- Covers the cut wire ends and staples along one upright edge of a mesh window, inside a hutch.
- Datum: the top of the rail below the window, and the edge of the post beside the opening.
- The mesh is 1.8 mm thick. It lies on the post and laps it by 15 mm. The post's face is 35 mm wide and the post is 18 thick.
- Below, a guide strip ends at height 0. Above, a level cover strip begins at 361.
- Animals rub against it and gnaw it; the air is damp.
- Four to a hutch, 20,000 a year.

Cut wire scratches, so the cover must reach past the last upright wire. The mesh laps the post by 15 mm, and a strip 16 mm wide hides it when set flush with the opening's edge.

The strip is 361 mm long and fills the height between the guide strip and the level strip above, so no wire end shows at the corners.

It is plain spruce with square ends, sawn to length and painted white. At 20,000 a year, a piece that fits either way up and either way round saves sorting. It is 5 mm thick. A 20 mm brad through strip and mesh then has 13 mm left in the 18 mm post and doesn't come out on the far side.

CAD program (CadQuery, mm):

```python
"""Side strip, upright along z. The origin is its middle: 180.5 above the rail's top and 8 from the opening's edge."""

import cadquery as cq

EAVES = 814
SILL = 427
BAR = 35  # section of all frames; edges that sanding eases are drawn sharp
STOREY = EAVES - SILL
MESH_LIFT = 4.5  # keeps the side mesh's lowest wire and its staples behind the guide strip
STRIP, STRIP_THICK = 16, 5  # covers the stapled edges

length = STOREY - BAR + 2 * MESH_LIFT

result = cq.Workplane("XY").box(STRIP, STRIP_THICK, length)
```
